The left wall of a humanoid robot's torso frame; the waist's bowing motor drives the whole upper body through it. Positions are (mm behind, mm above) the waist axis.

- Drive output on the inner face: pilot 40 mm, six M6 on 60 mm, 200 N m peak.
- Into the front edge, M4: beam (−46, 253 and 297), belly plate (−60, 29 and 75).
- Into the rear edge, M4: beam (46, 253 and 297), back cover (110, 83 and 213).
- Battery tray inside: M4 (−30 and 70, 60), 4 mm dowels (−42 and 58, 60). Battery rail: M4 (−34 and 36, 228).
- Outside, M4: computer (−43 and 79, 108 and 188), flank cover (78, 43).
- M3 cable ties: outside (103, 67 and 193), (91, 83 and 181); inside (−38, 277), where only the right wall carries a tie; here the thread stays empty.
- 50 a year.

Threads set the thickness more than strength does. Beams and covers screw into the plate's edges, and 10 mm leaves 3 mm on each side of an M4. It also sinks the M6 heads of the waist drive and keeps 3.1 mm under them.

The load is light for such a wide plate. Beside the battery, the 200 N m becomes a push and pull of about 1.5 kN in two legs 135 mm apart. The weaker leg keeps 16 × 10 mm beside a slot and a screw hole, so it sees about 9 MPa before bending. 6061-T6 is enough and costs less than a stronger alloy.

That margin lets me cut large windows and keep ribs between them where the tray and rail fasten. The computer is screwed to the legs beside them. The outline is 170 mm deep at battery height and narrows to 92 mm between the beams. Profile, windows and face holes are milled from the outside, where the screw heads sink in. Only the pilot bore's 0.5 mm lead-in is on the inner face, and a back-chamfer cutter reaches it through the bore. The edge threads need the plate stood up.

The model, in build123d:

```python
"""Side plate left. X points to the robot's left, Y to its back, Z up. The waist axis runs along X through Y = -40, Z = 217."""

import math
from typing import NamedTuple
from build123d import *

def sign(axis):
    return -1 if axis[0] == "-" else 1


def polar(radius, angle, centre=(0, 0)):
    return centre[0] + radius * math.cos(math.radians(angle)), centre[1] + radius * math.sin(math.radians(angle))


def ring(d, count, first=0, centre=(0, 0)):
    """Points of a bolt circle."""
    return [polar(d / 2, first + 360 * k / count, centre) for k in range(count)]


def grid(us, vs):
    return [(u, v) for u in us for v in vs]


def about(middle, size):
    return middle - size / 2, middle + size / 2


class Bolts(NamedTuple):
    """A screwed or dowelled joint. Points are (y, z), (x, z) or (x, y), as the axis asks."""
    axis: str  # the way the heads look
    face: float  # where the tapped piece begins along that axis
    points: list
    m: float
    length: float
    grip: float  # from the face to the underside of the head
    kind: str = "Screw"


class Frame(NamedTuple):
    """One size of joint drive. Its axis is Z, its mounting face Z = 0, its output above and its plugs toward +X."""
    d: int
    ring: int  # bolt circle of mount and cover
    m: int
    nose: int  # pilot of the mount
    nose_h: int
    flange: int  # outside and bore of the output bearing's inner ring
    race: int
    pilot: int  # pilot of the output
    circle: int  # bolt circle of the output
    out_m: int
    out_n: int
    bore: int  # stator
    rotor: int
    stack: int
    gear_bore: int
    gear: int  # depth of the reducer
    bearing: str
    brake: int
    brake_bay: int  # added length where the brake does not nest in the rotor
    board: int
    leads: int  # radius of the phase pins
    notch: int

    front = property(lambda f: f.nose_h + RUNNING_GAP)
    shaft = property(lambda f: BEARINGS[f.bearing][0])
    root = property(lambda f: -f.gear - NOSE_BACK)  # of the shaft's nose
    tip = property(lambda f: f.root + NOSES[f.shaft][2])
    web = property(lambda f: -f.gear - 1 - WEB)
    hub = property(lambda f: f.web - HUB)
    stator = property(lambda f: f.web - 1)
    shield = property(lambda f: f.stator - f.stack - 2 * END_TURN - 0.5 - f.brake_bay)
    joint = property(lambda f: f.shield - SPIGOT)
    deck = property(lambda f: f.joint - SHIELD)
    land = property(lambda f: f.deck - LAND)
    length = property(lambda f: round(-f.land + PCB + BOARD_ROOM + COVER_FLOOR))
    latched = property(lambda f: f.board < 60)  # Micro-Fit plugs, not XT30
    pitch = property(lambda f: SOCKET_PITCH if f.latched else XT30_PITCH)
    peg = property(lambda f: [((f.bore + f.rotor) / 4, 0)])  # clocks the stator, and with it the phase pins
    phases = property(lambda f: [polar(f.leads, 180 + a) for a in (-PHASE_ANGLE, 0, PHASE_ANGLE)])
    coil = property(lambda f: [polar(BRAKES[f.brake][0], a) for a in COIL_ANGLES] if f.brake else [])
    mount_bolts = property(lambda f: Bolts("+z", -FLANGE, ring(f.ring, 6, 30), f.m, 16, FLANGE + f.nose_h - f.m - 0.4))
    front_bolts = property(lambda f: f.mount_bolts._replace(length=12, grip=FLANGE))
    keeper_bolts = property(lambda f: Bolts("+z", -FLANGE, ring(f.ring, 2, 45), 2.5, 6, 1.3))  # they keep the reducer on a drive that is off its link
    keeper_dowel = property(lambda f: Bolts("+z", -FLANGE, [polar(f.ring / 2, 135)], KEEPER_DOWEL, 10, 3.5, "Dowel"))
    cover_bolts = property(lambda f: Bolts("-z", f.joint, ring(f.ring, 4, 45), f.m, 30, f.length + f.joint, "Button screw"))
    stay_bolts = property(lambda f: f.cover_bolts._replace(points=f.cover_bolts.points[::3], grip=f.cover_bolts.grip + STAY))
    rear_bolts = property(lambda f: f.cover_bolts._replace(length=35, grip=f.length + f.joint + 4, kind="Screw"))
    base_bolts = property(lambda f: f.cover_bolts._replace(points=ring(f.ring, 8)[1:], length=35, kind="Screw"))
    base_dowels = property(lambda f: Bolts("-z", f.joint, [polar(f.ring / 2, a) for a in (DOWEL_ANGLE, -DOWEL_ANGLE)], DOWEL, 16, 10.5, "Dowel"))
    board_bolts = property(lambda f: Bolts("-z", f.land, ring(f.board - 7, 2, 90), 2.5, 6, PCB))
    brake_bolts = property(lambda f: Bolts("-z", f.shield, ring(f.brake - 7, 2, 0), 2.5, 10, SPIGOT + SHIELD - 2))


class Seat(NamedTuple):
    """Where a drive lies in a link."""
    frame: Frame
    axis: str  # the way its output looks
    face: float  # the output face along that axis
    centre: tuple = (0, 0)
    turn: float = 0  # toward the plugs; on the driven link, toward the first screw

    mount = property(lambda s: s.face - sign(s.axis) * s.frame.front)
    rear = property(lambda s: s.mount - sign(s.axis) * s.frame.length)
    nose = property(lambda s: s.face - sign(s.axis) * RUNNING_GAP)
    deck = property(lambda s: s.mount + sign(s.axis) * s.frame.deck)


SPINE_Y, WAIST_Z = -40, 217
SHOULDER_Z = 492
NECK_Y = -62
PITCH = {2.5: 0.45, 3: 0.5, 4: 0.7, 5: 0.8, 6: 1, 8: 1.25, 10: 1.5}  # ISO 261
CORE = {2.5: 2.05, 3: 2.5, 4: 3.3, 5: 4.2, 6: 5, 8: 6.8, 10: 8.5}
CLEARANCE = {2.5: 2.9, 3: 3.4, 4: 4.5, 5: 5.5, 6: 6.6, 8: 9}  # ISO 273
COUNTERBORE = {2.5: 5.2, 3: 6.2, 4: 7.8, 5: 9.5, 6: 11, 8: 14}
BEARINGS = {"688": (8, 16, 5, 10.6), "6801": (12, 21, 5, 14.9), "6001": (12, 28, 8, 17.1),
            "6804": (20, 32, 7, 23.8), "6004": (20, 42, 12, 27)}  # ISO 15: bore, outside, width, inner ring
PRESS = 0.02
LEAD_IN = 0.5
DOWEL = 4
KEEPER_DOWEL = 3
RUNNING_GAP = 1.5
FLANGE = 4
WEB = 2.5
HUB = 3.5
END_TURN = 3
SPIGOT = 1.5
SHIELD = 5
LAND = 6
PCB = 1.6
BOARD_ROOM = 7.9
COVER_FLOOR = 2
PHASE_ANGLE = 26
COIL_ANGLES = (62, 74)
DOWEL_ANGLE = 112.5
NOSES = {12: (4, 9, 8, 16), 8: (6, 7, 6, 11.5)}  # by shaft: sides, width across flats and length of the nose that drives the reducer; the hub that it enters
NOSE_BACK = 1.5
SOCKET_PITCH = 11.6
XT30_PITCH = 22
STAY = 1.5
BRAKES = {70: (22, 4, 175), 50: (22, 1.5, 90), 40: (15, 0.55, 55)}  # by diameter: radius of the coil pins, N m, grams
F100 = Frame(100, 92, 4, 82, 10, 76, 70, 40, 60, 6, 6, 84, 64, 14, 84, 20, "6801", 50, 0, 82, 36, 44)
W100 = F100._replace(gear_bore=85, gear=33)  # the same motor end behind the waist's longer reducer
F66 = Frame(66, 59, 3, 50, 8, 44, 39, 20, 32, 4, 6, 51, 30, 14, 51, 25, "688", 0, 0, 50, 22, 26)
OUTPUT_SCREW = {3: (10, 3.6), 4: (10, 3), 6: (12, 3.1)}  # length, grip
DECK = (64, 74)
YAW_DRIVE = Seat(F100, "-z", -46.5)
THIGH_GAP = 15.5
THIGH_WEB = 7
INNER_WEB = -THIGH_GAP - THIGH_WEB
HIP_BRACKET, HIP_TAIL = 13, 116
SIDE_PLATE = (53, 63)
WAIST_PITCH_DRIVE = Seat(W100, "+x", SIDE_PLATE[0], (SPINE_Y, WAIST_Z), 0)
BEAM_GAP = 46
BEAM_HALF = 35
BEAM_Z = (SHOULDER_Z - BEAM_HALF, SHOULDER_Z + BEAM_HALF)
TORSO_FRONT, TORSO_BACK = -100, 70
SIDE_MID = sum(SIDE_PLATE) / 2
FRONT_BEAM_BOLTS = Bolts("-y", SPINE_Y - BEAM_GAP, grid((-SIDE_MID, SIDE_MID), (SHOULDER_Z - 22, SHOULDER_Z + 22)), 4, 12, 3.6)
REAR_BEAM_BOLTS = FRONT_BEAM_BOLTS._replace(axis="+y", face=SPINE_Y + BEAM_GAP)
TRAY = (273, 281)
TRAY_BOLTS = Bolts("+x", SIDE_PLATE[0], grid((-70, 30), [sum(TRAY) / 2]), 4, 12, 5)
TRAY_DOWELS = Bolts("+x", SIDE_PLATE[0], grid((-82, 18), [sum(TRAY) / 2]), DOWEL, 12, 6.5, "Dowel")
BATTERY = (98, 168, 160)
PACK_PLAY = 0.2
RAIL, RAIL_Y = (TRAY[1] + BATTERY[2] + PACK_PLAY, 449), (-82, 4)
RAIL_BOLTS = Bolts("+x", SIDE_PLATE[0], grid(about(sum(RAIL_Y) / 2, 70), [sum(RAIL) / 2]), 4, 12, 5)
BELLY = 5
BELLY_BOLTS = Bolts("-y", TORSO_FRONT, grid((-SIDE_MID, SIDE_MID), (246, 292)), 4, 12, BELLY)
COMPUTER_AT = (-22, 365)
COMPUTER_BOLTS = Bolts("+x", SIDE_PLATE[1], grid((COMPUTER_AT[0] - 61, COMPUTER_AT[0] + 61), (COMPUTER_AT[1] - 40, COMPUTER_AT[1] + 40)), 4, 10, 3)
NECK_WALL = (15, 23)
WRIST_EDGE = 27
WRIST_EAR = (14, 22)
TIES = {"deck": ("Pelvis deck", "pelvis", "+z", DECK[1], (92, 66), -90),
        "deck wing": ("Pelvis deck", "pelvis", "+z", DECK[1], (134, 72), -60),
        "waist": ("Pelvis deck", "pelvis", "+z", DECK[1], (44, 59), -135),
        "hip tail": ("Hip bracket", "hip bracket", "+x", HIP_TAIL, (0, YAW_DRIVE.face - HIP_BRACKET / 2), 130),
        "thigh": ("Inner thigh plate", "thigh", "-x", INNER_WEB, (10, -204), -90),
        "side top": ("Side plate", "torso", "+x", SIDE_PLATE[1], (63, 410), -90),
        "side foot": ("Side plate", "torso", "+x", SIDE_PLATE[1], (63, 284), -90),
        "inner top": ("Side plate", "torso", "+x", SIDE_PLATE[1], (51, 398), -90),
        "inner foot": ("Side plate", "torso", "+x", SIDE_PLATE[1], (51, 300), -90),
        "neck foot": ("Side plate", "torso", "-x", SIDE_PLATE[0], (-78, 494), 90),
        "neck": ("Neck bracket", "neck", "-x", NECK_WALL[0], (NECK_Y, 594), 90),
        "forearm": ("Forearm bracket", "elbow link", "-y", -F66.d / 2 - 4, (-32, -120), 90),
        "wrist top": ("Wrist frame", "forearm", "-y", -WRIST_EDGE, (0, -153), -90),
        "wrist": ("Wrist frame", "forearm", "-y", -WRIST_EDGE, (3, -239), 180),
        "hand": ("Hand yoke", "hand", "-y", -WRIST_EAR[1], (3, -8), 180)}
FLANK_SIDE_BOLTS = Bolts("+x", SIDE_PLATE[1], [(38, 260)], 4, 10, 3)
REAR_LOW_BOLTS = Bolts("+y", TORSO_BACK, grid([SIDE_MID], (300, 430)), 4, 10, 3)


def spot(axis, t, at=(0, 0)):
    """The point at t along an axis and at (u, v) across it."""
    u, v = at
    return Vector({"x": (t, u, v), "y": (u, t, v), "z": (u, v, t)}[axis[-1]])


def plane(axis, t):
    return {"x": Plane.YZ.offset(t), "y": Plane.XZ.offset(-t), "z": Plane.XY.offset(t)}[axis[-1]]


def facing(axis, t, at=(0, 0), turn=0):
    """A place whose Z looks along a signed axis, and whose X is turned across it."""
    return Plane(spot(axis, t, at), spot(axis, 0, polar(1, turn)), spot(axis, sign(axis))).location


def shape(corners, radius=0):
    """A polygon; a third number on a corner is its own radius."""
    points, runs = [Vector(c[:2]) for c in corners], []
    for k, p in enumerate(points):
        r = corners[k][2] if len(corners[k]) > 2 else radius
        a, b = (points[k - 1] - p).normalized(), (points[(k + 1) % len(points)] - p).normalized()
        half = math.acos(max(-1, a.dot(b))) / 2
        if r and half < 1.56:
            runs.append([p + a * (r / math.tan(half)), p + (a + b).normalized() * (r / math.sin(half) - r), p + b * (r / math.tan(half))])
        else:
            runs.append([p])
    with BuildSketch(mode=Mode.PRIVATE) as sketch:
        with BuildLine():
            for k, run in enumerate(runs):
                if (runs[k - 1][-1] - run[0]).length > 1e-5:
                    Line(runs[k - 1][-1], run[0])
                if len(run) > 1:
                    ThreePointArc(*run)
        make_face()
    return sketch.sketch


def discs(d, points=((0, 0),)):
    with BuildSketch(mode=Mode.PRIVATE) as sketch:
        with Locations(*points):
            Circle(d / 2)
    return sketch.sketch


def rect(us, vs, radius=0):
    return shape([(us[0], vs[0]), (us[1], vs[0]), (us[1], vs[1]), (us[0], vs[1])], radius)


def prism(axis, a, b, sketch, mode=Mode.PRIVATE):
    return extrude(plane(axis, min(a, b)) * sketch, abs(b - a), dir=spot(axis, 1), mode=mode)


def pad(axis, a, b, sketch, edge=0):
    """Adds a sketch from a to b along an axis, with both rims chamfered by edge."""
    if edge:
        block = prism(axis, a, b, sketch).solid()
        caps = block.faces().filter_by(Axis((0, 0, 0), spot(axis, 1)))
        add(block.chamfer(edge, None, caps.edges()))
    else:
        prism(axis, a, b, sketch, Mode.ADD)


def pocket(axis, a, b, sketch):
    prism(axis, a, b, sketch, Mode.SUBTRACT)


def hole(axis, a, b, d, points=((0, 0),)):
    pocket(axis, a, b, discs(d, points))


def turned(profile, place=Location(), mode=Mode.ADD):
    """Revolves a half section of (diameter, z) corners about Z; a third number chamfers the corner."""
    points, section = [Vector(c[0] / 2, c[1]) for c in profile], []
    for k, p in enumerate(points):
        near = (points[k - 1], points[(k + 1) % len(points)])
        section += [p + (q - p).normalized() * profile[k][2] for q in near] if len(profile[k]) > 2 else [p]
    revolve(place * (Plane.XZ * shape([(p.X, p.Y) for p in section])), Axis.Z.located(place), mode=mode)


def bore(axis, mouth, floor, d, at=(0, 0)):
    """A seat with a lead-in at its mouth."""
    place, depth = facing(("+" if mouth > floor else "-") + axis[-1], mouth, at), abs(mouth - floor)
    turned([(0, 0), (d + 2 * LEAD_IN, 0), (d, -LEAD_IN), (d, -depth), (0, -depth)], place, Mode.SUBTRACT)


def thread_depth(b):
    return math.ceil(b.length - b.grip + 1.5 * PITCH[b.m])


def tapped(b, through=0):
    """The tapped holes of a screwed joint: blind ones are drilled three pitches past the thread."""
    way = sign(b.axis)
    hole(b.axis, b.face, b.face - way * (through or thread_depth(b)), b.m, b.points)
    if not through:
        hole(b.axis, b.face, b.face - way * (thread_depth(b) + round(3 * PITCH[b.m], 1)), CORE[b.m], b.points)


def cleared(b, thick, start=0):
    """The clearance holes of a screwed joint, counterbored where the piece is thicker than the grip."""
    way = sign(b.axis)
    hole(b.axis, b.face + way * start, b.face + way * (start + thick), CLEARANCE[b.m], b.points)
    if start + thick > b.grip + 0.01:
        hole(b.axis, b.face + way * b.grip, b.face + way * (start + thick), COUNTERBORE[b.m], b.points)


def dowel_holes(b, thick):
    """Reamed holes through the piece that the pins are pressed into."""
    hole(b.axis, b.face, b.face + sign(b.axis) * thick, b.m - PRESS, b.points)


def opposite(b):
    """The same joint on the robot's right."""
    if b.axis[-1] == "x":
        return b._replace(axis="+x" if sign(b.axis) < 0 else "-x", face=-b.face)
    return b._replace(points=[(-u, v) for u, v in b.points])


def output_bolts(s, which=None):
    f = s.frame
    points = ring(f.circle, f.out_n, s.turn, s.centre)
    return Bolts(s.axis, s.face, [points[k] for k in which or range(f.out_n)], f.out_m, *OUTPUT_SCREW[f.out_m])


def output_seat(s, thick, which=None, depth=None):
    """Pilot bore and screw holes for a drive's output."""
    bore(s.axis, s.face, s.face + sign(s.axis) * (depth or thick), s.frame.pilot, s.centre)
    cleared(output_bolts(s, which), thick)


def side_plate():
    """The left plate, without its hub."""
    thick, front, back = SIDE_PLATE[1] - SIDE_PLATE[0], SPINE_Y - BEAM_GAP, SPINE_Y + BEAM_GAP
    pad("x", *SIDE_PLATE, shape([(-68, 175, 30), (-12, 175, 30), (TORSO_BACK, 250), (TORSO_BACK, 440), (back, 449), (back, BEAM_Z[1], 1), (front, BEAM_Z[1], 1),
                                 (front, 450), (TORSO_FRONT, 434), (TORSO_FRONT, 230)], 7))
    for window in (((-76, 32), (288, 358)), ((-76, 32), (368, 436)), ((-70, -10), (452, 518)), ((-62, 22), (256, 270))):
        pocket("x", *SIDE_PLATE, rect(*window, 6.5))
    pocket("x", *SIDE_PLATE, shape([(4, 204), (50, 246), (4, 246)], 6.5))
    pocket("x", *SIDE_PLATE, rect((46, 64), (312, 388), 6.5))
    cleared(TRAY_BOLTS, thick)
    cleared(RAIL_BOLTS, thick)
    dowel_holes(TRAY_DOWELS, thick)
    for b in (COMPUTER_BOLTS, FLANK_SIDE_BOLTS):
        tapped(b, thick)
    for b in (FRONT_BEAM_BOLTS, REAR_BEAM_BOLTS, BELLY_BOLTS, REAR_LOW_BOLTS):
        tapped(b)
    tie_holes("Side plate", thick)


def tie_bolt(axis, face, at):
    return Bolts(axis, face, [at], 3, 6, 2, "Button screw")


def tie_holes(piece, through=0):
    for name, (owner, _, axis, face, at, _) in TIES.items():
        if owner == piece:
            b = tie_bolt(axis, face, at)
            if name != "waist":  # that one is on the right only
                tapped(b, through)
            if piece in ("Pelvis deck", "Hand yoke"):
                tapped(opposite(b), through)
            elif piece in ("Forearm bracket", "Wrist frame"):  # it is turned over for the right arm
                tapped(tie_bolt("+y", -face, at))


with BuildPart() as part:
    side_plate()
    output_seat(WAIST_PITCH_DRIVE, SIDE_PLATE[1] - SIDE_PLATE[0])

result = part.part
```
